If the waist of our robot arm runs away, something on the turning side must hit a post on the fixed side. Design that something.

Measure from the waist axis. The turntable's rim has a radius of 88 mm. In it, facing the way the arm points, is a round-ended pocket, 44 mm long round the rim, 14 mm high and 11 mm deep at its middle, with two M6 threads in its floor, 30 mm apart. The post stands 103 mm from the axis, opposite the arm's forward position. With its sleeve it is 20 mm across; the sleeve reaches from 23 mm below the pocket's centre line to 7 mm above. The base's top lies 15 mm below that line, and its collar, up to 91 mm from the axis, 11 mm below.

The controller stops the waist at ±170°, and contact must come after that but before 173°. The post is meant to bend at about 9 kN. Your part must survive that and be used again with a new post. One per arm, 1,000 a year.

The post is the sacrificial part, so this one has to stay elastic at 9 kN. It is milled from tempered 42CrMo4 and blackened.

The foot fills the pocket, 44 × 14 × 11 mm, so the pocket's end takes the sideways force and the two M6 screws only resist tipping. Their heads are sunk 6 mm, flush with the foot's outer face, with 5 mm of steel under them.

From the foot a nose stands out 20 mm, to a radius of 108 mm, so it covers the post's centre with 5 mm to spare. It is 14 mm high and 12 mm wide. The post pushes 15 mm from the foot: 9,000 × 15 / (14 × 12² / 6) = 402 MPa, well under the yield of the tempered steel, about 750 MPa.

The nose's root has a radius of 3 mm on each side. A sharp corner there would more than double the stress, to over 800 MPa: past the yield, and a place for a crack to start. The radius brings the peak down to about 1.5 × 402 = 600 MPa, and ends 0.75 mm short of the holes for the screw heads. It reaches 91 mm from the waist axis, and the post's sleeve comes no nearer than 103 − 10 = 93 mm. The nose's four long edges and the rim of the foot's outer face are rounded by 1 mm, right through the root, so that no step is left in it.

The width also sets the angle. Contact comes when the post's centre is 6 + 10 = 16 mm beside the nose's middle, at 180° − asin(16/103) = 171.1°.

The model, in FreeCAD:

```python
"""Stop dog. z = 0 is the pocket's floor, 77 mm from the waist axis; z points outward, x runs along the pocket and y points up."""

import FreeCAD as App
import Part
from FreeCAD import Vector

DOG_SEAT, DOG_FOOT, DOG_NOSE, DOG_SCREWS = 11, 7, (12, 20), [(-15, 0), (15, 0)]  # deep; the foot's radius; wide and long
NOSE_ROOT, DOG_EDGE = 3, 1  # radii: in the nose's root, which keeps it elastic, and along the nose's long edges and the foot's rim


def outline(spots, r):
    """An outline runs anticlockwise round two circles of radius r, side by side along x, like a belt."""
    (left, v), (right, _) = spots
    a, b = Vector(left, v - r, 0), Vector(right, v - r, 0)
    c, d = Vector(right, v + r, 0), Vector(left, v + r, 0)
    curves = [
        Part.LineSegment(a, b),
        Part.Arc(b, Vector(right + r, v, 0), c),
        Part.LineSegment(c, d),
        Part.Arc(d, Vector(left - r, v, 0), a),
    ]
    return Part.Face(Part.Wire([curve.toShape() for curve in curves]))


CLEAR = {3: 3.4, 4: 4.5, 5: 5.5, 6: 6.6, 8: 9}

DOG_CUTS = []
for x, y in DOG_SCREWS:
    DOG_CUTS.append(Part.makeCylinder(10.5 / 2, 6, Vector(x, y, DOG_SEAT - 6)))  # screw heads
    DOG_CUTS.append(Part.makeCylinder(CLEAR[6] / 2, DOG_SEAT - 5, Vector(x, y, 0)))  # screws

foot = outline(DOG_SCREWS, DOG_FOOT).extrude(Vector(0, 0, DOG_SEAT))
nose = Part.makeBox(DOG_NOSE[0], 2 * DOG_FOOT, DOG_SEAT + DOG_NOSE[1], Vector(-DOG_NOSE[0] / 2, -DOG_FOOT, 0))
dog = foot.fuse(nose).removeSplitter()

root_edges = [
    e for e in dog.Edges
    if abs(e.CenterOfMass.z - DOG_SEAT) < 0.01 and abs(abs(e.CenterOfMass.x) - DOG_NOSE[0] / 2) < 0.01
]
dog = dog.makeFillet(NOSE_ROOT, root_edges)

long_edges = [
    e for e in dog.Edges
    if e.CenterOfMass.z > DOG_SEAT + NOSE_ROOT and e.BoundBox.ZLength > 1
]
dog = dog.makeFillet(DOG_EDGE, long_edges)  # runs on through the root and round the foot

result = dog.cut(DOG_CUTS).removeSplitter()
Part.show(result)
```
